In our robot's lift-out dirt bin, air leaves through a pipe that carries the filter on top and plugs into the blower's port below. That pipe is your part.

Heights are from the underside of the bin's floor, which is 3 mm HDPE with a 40.2 mm hole. A full load of dirt reaches 120 mm, and no dirt may touch the filter. The filter cartridge is 55 mm high; its seal pushes 12 mm down over a 40 mm pipe. Screw heads under the bin's lid hang down to 199 mm. Below, a shelf's top lies at -5 mm. On it is a 2 mm rubber seal with a 38.2 mm bore, over a port 44 mm wide that is free down to -15 mm.

Cleaners drop the bin in place by hand, many times a week, and rinse it. The joint with the bin must be airtight. 200 a year.

The bin is HDPE, which hardly any glue holds, so the pipe is HDPE too and is welded into the floor. That makes the joint tight and lets it be rinsed.

Stock pipe of 40 mm with a 2 mm wall suits both the filter's seal and the hole. It is sawn to 162 mm: 13 mm below the bin's underside and 149 mm above it.

The upper end follows from the filter. Its foot sits 12 mm below the pipe's end, at 137 mm, which is 17 mm above a full load. Its top comes to 192 mm, 7 mm under the lid's screw heads.

The lower end passes the rubber seal and reaches 8 mm below the shelf's top. The seal's bore is 1.8 mm smaller than the pipe, so it grips all round. To get in, the pipe's last 4 mm taper to 37 mm, which starts inside the lip and spreads it as the bin goes down.

The model, in build123d:

```python
"""Filter pipe, upright; z = 0 at its lower end, 13 mm below the underside of the bin's floor."""

from build123d import *

DUCT_D = 40
DUCT_BORE = 36
STUB_L = 162
PIPE_LEAD, PIPE_LEAD_L = 1.5, 4


def half_section(*corners):
    """The outline (radius, z) of a round piece, to revolve about z."""
    with BuildSketch(Plane.XZ) as section:
        Polygon(*corners, align=None)
    return section.sketch


length = STUB_L

r, bore = DUCT_D / 2, DUCT_BORE / 2
with BuildPart() as piece:
    revolve(half_section((bore, 0), (r - PIPE_LEAD, 0), (r, PIPE_LEAD_L), (r, length), (bore, length)))

result = piece.part
```
